This piece fixes one finger of a motorised hand to the palm and holds its linear actuator. Datum: knuckle axis, x along it, y to the back of the hand, z to the fingertip.
- Knuckle pin: spigot 5.06 × 6.5 mm, pressed in at the datum, flange against x 1.5. The finger slides on from -x.
- Link: eye 4.6 mm thick, radius 3.7, x -3.3 to 1.3, at y -10, z -8.5, on a 4.46 mm sleeve.
- Actuator: rear eye at y 9, z -52.7, 3.4 mm thick, on a 3 mm shank. Case 15 wide, 21.5 deep, reaching y -8.5; open, it runs from z -48.7 to -14.7, and its nose to -12.2. Its flat lead leaves the rear face at x -5.8, y 2. It rocks 5° and pushes with 50 N.
- Palm: groove 8.4 mm wide, floor at y -21; M3 screws at z -26.5 and -34.
- Open, the finger's lever has a flat at y 5.3, z -10 to -6. It must stop there against 0.96 N m.
- Side load: 10 N, 99 mm above the knuckle.
- Room: 17.5 mm wide at z -15, 15.5 at -45.
- Splashed; 200 a year.

The actuator pushes 50 N along a line well behind the palm, so this piece is a frame that its thrust tries to open. I make it a block 9.8 mm deep and up to 16 mm wide, with a hook 9 mm deep at its root round the actuator's rear eye.

The knuckle arm takes the pin's full 6.5 mm, with a 10 mm eye, and flares into the block. The arm's foot and a prong hold the link's sleeve, and a bridge behind the link's eye ties them together.

Pushed back, the open finger would load the actuator with 960 / 9 = 107 N, twice its thrust. A heel behind the arm meets the lever instead and takes about 960 / 8 = 120 N in compression.

An 8 mm key locates the block in the palm, with two blind inserts set into its face. PA12 by nylon powder printing suits such a branched shape at 200 a year. It is printed on its side, and the three pivot seats are reamed parallel in one jig.

The model, in FreeCAD:

```python
"""Finger base. A deep block along the actuator, a hook below, and above it a lug for the link and an arm for the knuckle."""

import math
import FreeCAD as App
import Part
from FreeCAD import Vector

GAP = 0.3  # between printed faces that pass each other
LEAD_IN, BORE_EDGE, FLARE = 0.3, 0.15, 0.5  # chamfer on each pin's nose and hole's mouth; on a running bore; on a fork's prongs
EYE_R = 3.7
SHORT_LUG = 3
INSERT_D = 4
INSERT_HOLE = 6.5
BORE_D = 4.5  # the prong's hole for the link's sleeve: reamed after printing, so never smaller than this
LONG = 7
PROUD = 0.2
EYE_SLOT = 4
EYE_BORE = 3
SHOULDER_L = 8
SMALL_INSERT_D = 3
ARM_X = (1.5, 8)
ARM_R = 5
SEAT_D = 5

# How a side view, drawn in XY, is turned into its plane
XY = App.Rotation()
YZ = App.Rotation(Vector(1, 1, 1), 120)
XZ = App.Rotation(Vector(1, 0, 0), 90)


def fork(middle, slot, side, pin=LONG):
    """From where to where along x the parts of a forked pivot lie. A long sleeve or a shoulder screw goes in from that side, through prong and eye, and seats on the insert in the lug."""
    seat = middle - side * slot / 2
    span = lambda a, b: tuple(sorted((seat + side * a, seat + side * b)))
    return {"lug": span(-SHORT_LUG, 0), "slot": span(0, slot), "prong": span(slot, pin - PROUD), "whole": span(-SHORT_LUG, pin - PROUD)}


FOOT_FORK = fork(-1, 5, -1)
EYE_FORK = fork(0, EYE_SLOT, 1, pin=SHOULDER_L)
ACT_WIDTH = 15
ACT_EYE_GAP = 4
TAB_R = 3
ACT_LEAD = (-5.8, -7, ACT_EYE_GAP)  # where the lead leaves the rear face
KNUCKLE = (0, 0)
ROD, REAR, FOOT = (9, -10.5), (9, -52.7), (-10, -8.5)  # pins as (y, z) from the knuckle
HEEL_Z = (-10, -6)  # open, both prongs of a digit's lever lie on a heel of its base, so that a push on the hand passes the actuator by
BASE_W, BASE_FRONT, BASE_BACK, BASE_TOP = 16, -19, -9.2, -14.5
BASE = [(BASE_TOP, -BASE_W / 2, BASE_W / 2, BASE_FRONT, 0.4, 0.4), (-20.5, -BASE_W / 2, BASE_W / 2, BASE_FRONT, 3, 3), (-44, -7.2, 7.2, BASE_FRONT, 2.6, 2.6),
        (-47.5, -7, 7, -17.6, 4, 3.4), (-50.5, -6.6, 6.8, -15.4, 4.2, 2.6), (-55, -5.3, 6.4, -13.4, 3, 2.6), (-58.3, -5, 6.2, -11, 1.6, 1.2)]
HOOK_T = 9
HOOK_BLEND = 1.2
HOOK_X = -3.8
KEY_W = 8
KEY_H = 2
KEY_Z = (-38, -22.5)
ARM = [((-10.8, -9.6), 3.3), ((-2, -10), 3.8), (KNUCKLE, ARM_R)]
ARM_FOOT = [(-18.4, -16.5), (-18.4, -14.4), (-15.4, -12), (-13.2, -7.8), (-2, -3), (-2, -16.5)]
LINK_LUG = [(-18, -15.5), (-18, -14.3), (-15, -12.4), (-13.4, -9), (-7, -6.4), (-4, -9), (-4, -15.5)]
BRIDGE, THROAT_Z = [(-7.5, -13), (-7.5, -6.2), (-3.5, -4.8), (0, -6), (0, -13)], -13.6
PALM_SCREWS = (-26.5, -34)


def rounded(corners):
    """A polygon through corners (u, v, radius)."""
    points = [Vector(u, v, 0) for u, v, radius in corners]
    count = len(points)
    starts, middles, ends = [], [], []
    for i, (u, v, radius) in enumerate(corners):
        point = points[i]
        back = (points[i - 1] - point).normalize()
        ahead = (points[(i + 1) % count] - point).normalize()
        half = back.getAngle(ahead) / 2
        starts.append(point + back * (radius / math.tan(half)))
        middles.append(point + (back + ahead).normalize() * (radius / math.sin(half) - radius) if radius else None)
        ends.append(point + ahead * (radius / math.tan(half)))
    edges = []
    for i in range(count):
        if middles[i] is not None:
            edges.append(Part.Arc(starts[i], middles[i], ends[i]).toShape())
        edges.append(Part.LineSegment(ends[i], starts[(i + 1) % count]).toShape())
    return Part.Face(Part.Wire(edges))


def outline(points, radius=0, corners=None):
    """A polygon with rounded corners (all, or those at the points given)."""
    return rounded([(p[0], p[1], radius if corners is None or p in corners else 0) for p in points])


def strut(*discs):
    """Discs (centre, radius), listed counterclockwise, with a belt of tangents around them."""
    following = [*discs[1:], discs[0]]
    turns = [math.atan2(b[1] - a[1], b[0] - a[0]) - math.acos((ra - rb) / math.dist(a, b)) for (a, ra), (b, rb) in zip(discs, following)]
    rim = lambda c, r, turn: Vector(c[0] + r * math.cos(turn), c[1] + r * math.sin(turn), 0)
    edges = []
    for i, ((a, ra), (b, rb)) in enumerate(zip(discs, following)):
        sweep = (turns[i] - turns[i - 1]) % (2 * math.pi)
        edges.append(Part.Arc(rim(a, ra, turns[i - 1]), rim(a, ra, turns[i - 1] + sweep / 2), rim(a, ra, turns[i])).toShape())
        edges.append(Part.LineSegment(rim(a, ra, turns[i]), rim(b, rb, turns[i])).toShape())
    return Part.Face(Part.Wire(edges))


def plate(face, x0, x1, edge=0, plane=YZ):
    """A side view drawn out from x0 to x1, with its two rims rounded."""
    solid = face.translated(Vector(0, 0, x0)).extrude(Vector(0, 0, x1 - x0))
    if edge:
        rims = [e for e in solid.Edges if abs(e.Vertexes[0].Z - e.Vertexes[-1].Z) < 1e-6]
        solid = solid.makeFillet(edge, rims)
    return solid.transformed(App.Placement(Vector(0, 0, 0), plane).toMatrix())


def block(x, y, z, radius=0):
    """A box between two values of x, y and z, its upright edges rounded."""
    return plate(outline([(x[0], y[0]), (x[1], y[0]), (x[1], y[1]), (x[0], y[1])], radius), *z, plane=XY)


def eye(pin, x0, x1):
    """The round end about a pin, its seam turned into the material."""
    centre, axis = Vector(x0, *pin), Vector(1, 0, 0)
    return Part.makeCylinder(EYE_R, x1 - x0, centre, axis).rotated(centre, axis, 135)


def tapered_block(sections):
    """A solid with flat sides through polygons with equally many corners."""
    faces = [Part.Face(Part.makePolygon([*s, s[0]])) for s in (sections[0], sections[-1])]
    for a, b in zip(sections, sections[1:]):
        for i in range(len(a)):
            faces.append(Part.Face(Part.makePolygon([a[i - 1], a[i], b[i], b[i - 1], a[i - 1]])))
    return Part.Solid(Part.Shell(faces))


def hole(place, d, depth, through=True):
    """A hole from a place along its z, with a lead-in at each mouth."""
    r, edge = d / 2, BORE_EDGE if d in (BORE_D, SEAT_D, EYE_BORE) else LEAD_IN
    end = [(r, depth - edge), (r + edge, depth), (0, depth)] if through else [(r, depth), (0, depth)]
    profile = [Vector(u, 0, v) for u, v in [(0, 0), (r + edge, 0), (r, edge), *end, (0, 0)]]
    solid = Part.Face(Part.makePolygon(profile)).revolve(Vector(0, 0, 0), Vector(0, 0, 1), 360)
    return solid.transformed(place.toMatrix())


def bore(pin, d, x0, x1):
    return hole(App.Placement(Vector(x0, *pin), App.Rotation(Vector(0, 1, 0), 90)), d, x1 - x0)


def flare(pin, slot, turn, r=EYE_R):
    """The lead-in of a fork, whose mouth faces turn degrees from z toward -y."""
    x0, x1 = slot
    funnel = [(x0 + FLARE / 2, r - 3 * FLARE), (x1 - FLARE / 2, r - 3 * FLARE), (x1 + 1.5 * FLARE, r + FLARE), (x0 - 1.5 * FLARE, r + FLARE)]
    place = App.Placement(Vector(0, *pin), App.Rotation(Vector(1, 0, 0), turn))
    return plate(outline(funnel), -r, r, plane=XZ).transformed(place.toMatrix())


def eye_fork_holes(pin, turn):
    return [bore(pin, SMALL_INSERT_D, *EYE_FORK["lug"]), bore(pin, EYE_BORE, *EYE_FORK["prong"]), flare(pin, EYE_FORK["slot"], turn)]


def heel(rod, root):
    """Reaches back from the knuckle's arm to the face of the lever."""
    (z0, z1), face = HEEL_Z, rod[0] - EYE_R
    return plate(outline([(root, z0), (face, z0), (face, z1), (root, z1)], 0.5), *EYE_FORK["whole"])


def hook_top(pin):
    return pin[1] + ACT_EYE_GAP - 2 * GAP


def hook(part, pin, root, deep):
    """The foot of a spine: it reaches round the actuator's rear and holds its eye."""
    (y, z), top, half = pin, hook_top(pin), EYE_SLOT / 2
    side = outline([(root, top), (y - 5, top), (y, z + EYE_R - 0.2), (y, z - EYE_R + 0.2), (root + 6, top - deep), (root, top - deep)])
    part = part.fuse([plate(side, *EYE_FORK["whole"]), eye(pin, *EYE_FORK["whole"])]).removeSplitter()
    part = part.cut(block((HOOK_X - 3, HOOK_X), (y + ACT_LEAD[1] - 2.5, y + ACT_LEAD[1] + 2.2), (top - deep - 1, top + 1), 0.8))  # passes the lead
    part = part.cut(block((-half, half), (y - TAB_R - 1, y + 8), (z - 8, z + 8)))
    return part.cut(eye_fork_holes(pin, -90))


def hook_blend(pin, back, x0, x1):
    """Rounds the corner between a spine's back and its hook."""
    top = hook_top(pin)
    corner = [(back - 1, top - 1), (back + 3, top - 1), (back + 3, top), (back, top), (back, top + 3), (back - 1, top + 3)]
    return plate(outline(corner, HOOK_BLEND, corner[3:4]), x0, x1)


def actuator_room(spine_back, rod, length=30):
    """What the front of an actuator needs as it rocks: its case, with a round corner where the arm begins, and its nose."""
    z, half = rod[1] - ACT_EYE_GAP + 0.5, ACT_WIDTH / 2 + 2 * GAP
    case = rounded([(spine_back, z - length, 0), (spine_back, z, 1.5), (spine_back + 4.5, z + 1.6, 0), (18, z + 1.6, 0), (18, z - length, 0)])
    nose = rounded([(spine_back + 4.6, z, 0), (spine_back + 5.6, z + 3.2, 1), (18, z + 3.2, 0), (18, z, 0)])
    return [plate(case, -half, half), plate(nose, 2.5 - half, half - 3)]


def palm_screw(z, y):
    """The place on a palm screw's axis at y, its z pointing into the hand."""
    return App.Placement(Vector(0, y, z), App.Rotation(Vector(1, 0, 0), -90))


f = FOOT_FORK
part = tapered_block([[Vector(u, v, z) for u, v in [(x0, BASE_BACK), (x0, y + left), (x0 + left, y), (x1 - right, y), (x1, y + right), (x1, BASE_BACK)]]
                      for z, x0, x1, y, left, right in BASE])
key = outline([(BASE_FRONT + 1, KEY_Z[0]), (BASE_FRONT - KEY_H, KEY_Z[0]), (BASE_FRONT - KEY_H, KEY_Z[1]), (BASE_FRONT + 1, KEY_Z[1] + 1.5)])
part = part.fuse(plate(key, -KEY_W / 2, KEY_W / 2)).removeSplitter()

# arm and lug, with a round throat between them and the bridge behind
part = part.fuse([plate(strut(*ARM), *ARM_X, 0.6), plate(outline(ARM_FOOT, 5, ARM_FOOT[2:3]), *ARM_X, 0.6)]).removeSplitter()
part = part.fuse([plate(outline(LINK_LUG, 3, LINK_LUG[2:3]), f["prong"][0], ARM_X[0]), eye(FOOT, f["prong"][0], ARM_X[0])]).removeSplitter()
part = part.fuse(plate(outline(BRIDGE, 2, BRIDGE[1:4]), f["prong"][0], ARM_X[0])).removeSplitter()
throat = [(f["slot"][0], THROAT_Z), (f["slot"][1], THROAT_Z), (f["slot"][1], 0), (f["slot"][0], 0)]
part = part.cut([plate(outline(throat, 2, throat[:2]), -FOOT[0], 20, plane=XZ),
                 plate(strut((FOOT, EYE_R + GAP), ((FOOT[0] + 1.5, 0), EYE_R + GAP)), *f["slot"])]).removeSplitter()

part = part.fuse(heel(ROD, -3)).removeSplitter()
part = part.cut(actuator_room(BASE_BACK, ROD)).removeSplitter()
part = part.fuse(hook_blend(REAR, BASE_BACK, *EYE_FORK["whole"])).removeSplitter()
part = hook(part, REAR, BASE_BACK - 1, HOOK_T)
part = part.cut([bore(FOOT, INSERT_D, f["lug"][0], ARM_X[1]), bore(FOOT, BORE_D, *f["prong"]),
                 flare(FOOT, (f["slot"][0], f["slot"][1] - 2 * FLARE), 0), bore(KNUCKLE, SEAT_D, *ARM_X)])
part = part.cut([hole(palm_screw(z, BASE_FRONT - KEY_H), INSERT_D, INSERT_HOLE, False) for z in PALM_SCREWS])

result = part.removeSplitter()
Part.show(result)
```
